One of the two liquid hoses of a spray gun screws onto this part, which must lead the liquid through the aluminium body without touching it.

Datum: the flat face of the body, square to the port; depths go inward.
- Port: G 1/4 thread, 12 mm deep; an 8 mm bore from 14.5 mm.
- At 18 mm depth is a stainless face with a 4 mm inlet. On it lies a PTFE washer, 7.9 mm across, 1.5 mm thick, with a 4 mm bore, to be squeezed by 0.3 mm.
- Hose end: G 3/8 male with a 60 degree inner cone.
- The second liquid port's centre is 21.5 mm away on the body's underside, leaning away by 14 degrees, and its fitting has a hexagon of the same size.
- Liquid: 8 bar, 80 °C, solvents and amine hardeners.
- 400 a year.

The washer's squeeze fixes where the nose ends: 18 − 1.5 + 0.3 = 16.8 mm inside the body. The hexagon seats on the body at that point, so the fitter tightens to a firm stop and the squeeze is always a fifth of the washer.

The nose is 7.6 mm across, to enter the 8 mm bore, with a 4 mm passage that matches the inlet. Further out the bore opens to 7.5 mm.

The hexagon is 17 mm, just more than the 16.66 mm hose thread. The next common size, 19 mm, measures 21.9 mm over its corners and could catch its neighbour at 21.5 mm.

The nipple is turned from 303 stainless hexagon bar, which the hardeners do not attack, and passivated. Each thread ends in a relief. The body thread is 9 mm long with its relief and set with sealant; the washer keeps the liquid away from it.

The part in OpenSCAD (millimetres):

```openscad
/* Large nipple. z = 0 is the body's flat face and z points outward, so depths in the body are negative.
INLET_FACE and SLEEVE_FLAT are how far the body's face and the stainless face lie from an axis deeper in the body. */

$fn = 96;

G14 = [13.16, 1.337];  // diameter and pitch of ISO 228 G 1/4
G38 = [16.66, 1.337];  // and G 3/8
POINT = 140;  // of the drills

PORT_STUD = 9;
PRESSER_D = 7.6;
PASSAGE_D = 4;
INLET_SEAL_T = 1.5;
INLET_SQUEEZE = 0.3;
INLET_FACE = 22.5;
SLEEVE_FLAT = 4.5;
LIQUID_AF = 17;
LIQUID_HEX = 9;
LIQUID_L = 19;
LIQUID_NOSE = SLEEVE_FLAT + INLET_SEAL_T - INLET_SQUEEZE - INLET_FACE;  // squeezes the inlet seal by a fifth when the hexagon is tight on the body

eps = 0.5;

function drill(d, depth) = [d, depth, POINT];

function sink(d, angle = 90, depth = 0) = [d, depth, angle];

// Diameter and width of the groove that a male thread runs out into.
function relief(thread) = [
    round(10 * (thread[0] - 1.3 * thread[1])) / 10,
    ceil(round(150 * thread[1]) / 10) / 10
];

// Outline [diameter, z] of a male thread with its chamfer and relief, in the order of rising z.
function stud(thread, tip, shoulder) =
    let (
        d = thread[0],
        groove = relief(thread),
        root = groove[0],
        way = shoulder > tip ? 1 : -1,
        end = shoulder - way * groove[1],
        points = [[root, tip], [d, tip + way * (d - root) / 2], [d, end], [root, end], [root, shoulder]]
    )
    [for (i = [0:4]) points[way > 0 ? i : 4 - i]];

// Outline of a hexagon whose corners are chamfered at 30 degrees; the two cones meet outside the corners.
function hexagon(flats, z0, z1) =
    let (face = flats - 0.2)
    [[face, z0], [face + (z1 - z0) / tan(30), (z0 + z1) / 2], [face, z1]];

// Outline of a round with a chamfer at its lower end.
function barrel(d, z0, z1, low) = [[d - 2 * low, z0], [d, z0 + low], [d, z1]];

module turn(outline) {
    rotate_extrude()
        polygon(concat(
            [[0, outline[0][1]]],
            [for (p = outline) [p[0] / 2, p[1]]],
            [[0, outline[len(outline) - 1][1]]]
        ));
}

module hex_bar(flats) {
    cylinder(d = flats / cos(30), h = 100, center = true, $fn = 6);
}

// Tool for a hole that begins at z; out is 1 if it opens upwards, -1 if downwards.
module hole(z, out, cuts) {
    translate([0, 0, z])
        mirror([0, 0, out < 0 ? 1 : 0])
            for (c = cuts) {
                r = c[0] / 2;
                depth = c[1];
                tip = r / tan(c[2] / 2);
                rotate_extrude()
                    polygon([[0, -depth - tip], [r, -depth], [r, eps], [0, eps]]);
            }
}

LIQUID_STEM = concat(
    barrel(PRESSER_D, LIQUID_NOSE, -PORT_STUD, 0.1),
    stud(G14, -PORT_STUD, 0),
    hexagon(LIQUID_AF, 0, LIQUID_HEX)
);
LARGE_NIPPLE = concat(LIQUID_STEM, stud(G38, LIQUID_L, LIQUID_HEX));
LIQUID_BORE = [drill(PASSAGE_D, 12)];
LARGE_BORE = [drill(7.5, 24), sink(14, 60)];

difference() {
    intersection() {
        turn(LARGE_NIPPLE);
        hex_bar(LIQUID_AF);
    }
    hole(LIQUID_NOSE, -1, LIQUID_BORE);
    hole(LIQUID_L, 1, LARGE_BORE);
}
```
